Under the floor of a pull-out bin frame, three lengthwise members tie five 5 mm round cross members together, which takes 180,000 a year. Measured from the first cross member's axis, the others lie at 13, 172, 248 and 373 mm. Their undersides are 20 mm above the cabinet floor, and the ties run below them, over fixed steel straps 2.5 mm high. A bucket put in askew can rest 62 N on one tie, midway in the widest gap. Hands reach in to wipe up spills.

The worst case is a point load in the 159 mm gap. For a 5 mm wire with pinned ends, 62 x 159 / 4 / 12.3 gives about 200 MPa, against a yield of 355 MPa for S355. That also matches the cross members' diameter, so one coil size serves the whole floor and both wires heat alike in the resistance welds.

The wire is straight and 379 mm long. It runs 3 mm past the axes of the first and last cross members, just 0.5 mm beyond their edges, so each end crossing has wire under its full width and little sticks out. Both ends are chamfered 0.5 mm for the hands that clean there.

Hung below the cross members, it reaches down to 15 mm, well above the straps. It is polished and chromed with the frame.

CAD program (CadQuery, mm):

```python
"""Long wire. The origin lies on its axis at mid-length; the first cross member's axis is at y = -186.5."""

import cadquery as cq

RIM_W = 238
RIM_GAP = 3
FRONT_L, REAR_L = RIM_W, 192  # the front bucket is square, so it seats either way round
FRONT_Y, REAR_Y = FRONT_L / 2, FRONT_L + RIM_GAP + REAR_L / 2
UPRIGHT_Y = (33, 406)
WIRE_D, WIRE_CHAMFER = 5, 0.5
WIRE_OFFSET = 6.5  # from the middle of a foot
LONG_OVERHANG = 3
FRONT_BAY, REAR_BAY = 2 * (FRONT_Y - UPRIGHT_Y[0] - WIRE_OFFSET), 2 * (UPRIGHT_Y[1] - WIRE_OFFSET - REAR_Y)
CROSS_Y = [UPRIGHT_Y[0] - WIRE_OFFSET, FRONT_Y - FRONT_BAY / 2, FRONT_Y + FRONT_BAY / 2,
           REAR_Y - REAR_BAY / 2, REAR_Y + REAR_BAY / 2]
LONG_L = CROSS_Y[-1] - CROSS_Y[0] + 2 * LONG_OVERHANG

wire = (
    cq.Workplane("XZ", origin=(0, LONG_L / 2, 0))
    .circle(WIRE_D / 2)
    .extrude(LONG_L)
    .edges("%CIRCLE")
    .chamfer(WIRE_CHAMFER)
)

result = wire
```
